A motor on a tilting glass lifter needs its rear and top closed against fingers and dust. The datum is the lower of two M6 spacers on the centre line, whose ends carry this part; the second is 53 mm higher. The motor ends 78 mm above the datum, and another guard begins 122 mm below it. A U-shaped front guard, 87.4 mm wide outside, encloses the motor: its front wall is 106.5 mm ahead of the spacers' ends, and its sides stop 9 mm short of them. Two cables leave upward through 16 mm grommets, 64.5 mm ahead on the centre line and 13.5 mm ahead, 12 mm to the left as seen from behind. Sixty are made a year.

The part carries no load beyond a knock, so 1.5 mm aluminium sheet is enough. It is laser cut flat with all its holes and then folded, which needs no special tool.

One bend turns the 205.5 mm high back into the top. The top is 81.4 mm wide, so it drops between the front guard's sides, and it runs forward almost to the front wall. Inside, it clears the motor by 4.5 mm.

Two lips are folded forward along the back's edges. They stand flush with the front guard's sides and leave a 0.5 mm seam, which closes the 9 mm opening and stiffens the tall back. They end 4 mm below the top, clear of the other bend.

Two 6.6 mm holes take the M6 bolts, so the guard comes off to the rear without disturbing the front guard. The two cables run through closed holes, so they must first be freed at their far ends and drawn out of the grommets. The two grommet holes lie in the top.

CAD program (CadQuery, mm):

```python
"""Upper guard. Closes the motor behind and on top; its two lips meet the sides.

x points to the rear and z up; the datum, the lower spacer's end, lies at (151.5, 0, 255).
"""

import cadquery as cq

CLEAR = {3: 3.4, 4: 4.5, 5: 5.5, 6: 6.6, 8: 9, 10: 10.5}
CASE_X = 45
GEAR_X = 87
CASE_BACK = 118.5
LID_T = 8
SPACER_L, GUARD_T, GUARD_HALF, GUARD_Z = 25, 1.5, 42.2, (-131, 133, 339)
GUARD_X = CASE_BACK + LID_T + SPACER_L
SIDE_SEAM_X, LIPS_TO = 143, 335
GUARD_BOLTS_Z = (121, 255, 308)
GROMMET_HOLE = 16
GROMMETS = [(GEAR_X, 0), (138, -12)]
UPPER_GUARD_HOLES = [(0, z) for z in GUARD_BOLTS_Z[1:]]
GUARD_SEAM = 0.5


def guard(back, half, tip, t, bottom, top):
    """A U that opens toward -x: its outside at back and at half to each side, bent on a radius of t."""
    return (
        cq.Workplane("XY", origin=(0, 0, bottom))
        .moveTo(tip, -half)
        .lineTo(back - 2 * t, -half)
        .tangentArcPoint((back, 2 * t - half), relative=False)
        .lineTo(back, half - 2 * t)
        .tangentArcPoint((back - 2 * t, half), relative=False)
        .lineTo(tip, half)
        .lineTo(tip, half - t)
        .lineTo(back - 2 * t, half - t)
        .tangentArcPoint((back - t, half - 2 * t), relative=False)
        .lineTo(back - t, 2 * t - half)
        .tangentArcPoint((back - 2 * t, t - half), relative=False)
        .lineTo(tip, t - half)
        .close()
        .extrude(top - bottom)
    )


def angle(back, top, front, bottom, t, half):
    """An angle with its outer corner at back and top: one leg runs along x to front, the other down to bottom."""
    return (
        cq.Workplane("XZ")
        .moveTo(front, top)
        .lineTo(back - 2 * t, top)
        .tangentArcPoint((back, top - 2 * t), relative=False)
        .lineTo(back, bottom)
        .lineTo(back - t, bottom)
        .lineTo(back - t, top - 2 * t)
        .tangentArcPoint((back - 2 * t, top - t), relative=False)
        .lineTo(front, top - t)
        .close()
        .extrude(half, both=True)
    )


bottom = GUARD_Z[1] + GUARD_SEAM
back = GUARD_X + GUARD_T

bolt_holes = (
    cq.Workplane("YZ", origin=(GUARD_X, 0, 0))
    .pushPoints(UPPER_GUARD_HOLES)
    .circle(CLEAR[6] / 2)
    .extrude(GUARD_T)
)
grommet_holes = (
    cq.Workplane("XY", origin=(0, 0, GUARD_Z[2]))
    .pushPoints(GROMMETS)
    .circle(GROMMET_HOLE / 2)
    .extrude(-GUARD_T)
)

result = (
    angle(back, GUARD_Z[2], CASE_X + GUARD_SEAM, bottom, GUARD_T, GUARD_HALF - GUARD_T)
    .union(guard(back, GUARD_HALF + GUARD_T, SIDE_SEAM_X, GUARD_T, bottom, LIPS_TO))
    .cut(bolt_holes)
    .cut(grommet_holes)
)
```
